To set a pipette's volume, the user lifts this knob 2 mm, turns it and lets it drop into a lock. Heights are from the top face of the sleeve that it drives.

- **Sleeve:** a 9 mm spigot, 5 mm high, with two keys 2 mm wide and 3 mm high. At right angles to them, two barbs 2.4 mm wide and 10 mm across have their undersides at 2 mm.
- **Lock spring:** 12.8 mm inside, from 0 to 10.8 mm.
- **Chassis:** a 12 mm bearing from 10.8 to 13.3 mm, then a ring with 50 inward teeth up to 15 mm. The ring is 13.1 mm across its tips and 14 mm across its roots.
- **Ejector lever:** surrounds the knob with a 15.2 mm opening and reaches 35.7 mm up.
- **Button:** its stem, up to 9 mm thick, plunges inside. Its head comes down to 45.3 mm.
- **Adjustment screw:** a hexagon, 6.4 mm across its corners, that rises inside the knob to 22.3 mm at the largest volume. The button's rod runs through it.

Turning takes 28 N·mm, lifting 4.7 N. Steam at 121 °C; ethanol. 10,000 a year.

Lock, bearing and finger grip sit at different heights, so the knob is a hollow stem with a head on top, 43.1 mm long in all. PVDF bears steam and ethanol, slides well in the chassis and is springy enough to snap on. It is injection moulded, with slides for the snap windows.

- **Head:** 21 mm across with ten lobes, so 28 N·mm needs only 28 / 10.5 = 2.7 N at the rim. Its underside is 3.6 mm above the lever.
- **Lock:** 50 teeth, 0.45 mm deep. Their lower ends taper over 0.5 mm and find the gaps when the knob drops. Lifted 2 mm, they stand 0.5 mm above the ring.
- **Snap:** two slits, 10.5 mm long, divide the foot into halves that spread over the sleeve's barbs. The barbs then sit in two windows, and the sleeve's keys fill the slits and take the torque.
- **Shank:** 11.8 mm in the 12 mm bearing.
- **Bore:** 10.4 mm at the top, clear of the button's stem, and 8.2 mm at its narrowest, clear of the adjustment screw.

The part in CadQuery (millimetres):

```python
"""Volume knob."""

import math

import cadquery as cq

NUT_TOP = 57.5
SLEEVE_H = 14.2
SPIGOT_D = 9
BARB_Z, BARB_W, BARB_H, SLIT_L = 2, 2.4, 2, 10.5
BEARING_Z = 82.5
BEARING_T = 2.5
BEARING_D = 12
KNOB_Z = NUT_TOP + SLEEVE_H
LOCK_TEETH, LOCK_R, LOCK_DEPTH, LOCK_H = 50, 6.9, 0.45, 1.7  # a tooth is 0.2 microlitres
KNOB_H, KNOB_D, KNOB_T, KNOB_STEM, LOBES = 43.1, 21, 3.8, 14.3, 10


def turned(*points):
    """Revolves an outline of (radius, height) about z."""
    return cq.Workplane("XZ").polyline(points).close().revolve(360, (0, 0, 0), (0, 1, 0))


def across(*points, width=60, plane="XZ"):
    """Extrudes an outline to both sides of its plane."""
    return cq.Workplane(plane).polyline(points).close().extrude(width / 2, both=True)


def serration(teeth, tip, depth, land):
    """Straight-flanked teeth with a gap on +x; land: the share of a pitch that is flat at tip and root."""
    tooth = [(tip - depth, -land), (tip - depth, land), (tip, 1 - land), (tip, 1 + land)]
    points = []
    for k in range(teeth):
        for r, at in tooth:
            angle = (2 * k + at) * math.pi / teeth
            points.append(cq.Vector(r * math.cos(angle), r * math.sin(angle), 0))
    return cq.Wire.makePolygon(points, close=True)


def lock_teeth(z, grow=0):
    return serration(LOCK_TEETH, LOCK_R + grow, LOCK_DEPTH, 0.1).moved(cq.Location(cq.Vector(0, 0, z)))


teeth, head, shank = BEARING_Z + BEARING_T + 0.2 - KNOB_Z, KNOB_H - KNOB_T, BEARING_D / 2 - 0.1
shoulder = teeth + LOCK_H + 0.3

knob = cq.Workplane("XY", origin=(0, 0, head)).circle(KNOB_D / 2).extrude(KNOB_T).edges("%CIRCLE").fillet(0.8)
knob = knob.cut(
    cq.Workplane("XY", origin=(0, 0, head))
    .polarArray(KNOB_D / 2 + 8.45, 18, 360, LOBES)
    .circle(9)
    .extrude(KNOB_T)
)
knob = knob.union(
    turned((0, 0), (shank - 0.6, 0), (shank - 0.3, 0.6), (shank - 0.05, SLIT_L), (shank, shoulder), (LOCK_R + 0.02, shoulder),
           (KNOB_STEM / 2, head - 0.6), (KNOB_STEM / 2 + 0.6, head), (0, head))
)
lock = cq.Solid.makeLoft([lock_teeth(teeth, -LOCK_DEPTH), lock_teeth(teeth + 0.5), lock_teeth(shoulder)], True)  # their tapered ends find the gaps
knob = knob.union(cq.Workplane(obj=lock))
knob = knob.cut(
    turned((0, 0), (SPIGOT_D / 2 + 0.12, 0), (SPIGOT_D / 2, SLIT_L), (4.1, SLIT_L), (4.25, shoulder), (4.9, shoulder + 2), (5.2, KNOB_H), (0, KNOB_H))
)
knob = knob.cut(across((-1.06, 0), (1.06, 0), (0.94, SLIT_L), (-0.94, SLIT_L), plane="YZ"))  # slits for the sleeve's keys
knob = knob.cut(  # windows for its barbs
    cq.Workplane("XY", origin=(0, 0, BARB_Z - 0.05)).box(BARB_W + 0.6, 20, BARB_H + 0.2, centered=(True, True, False))
)

result = knob
```
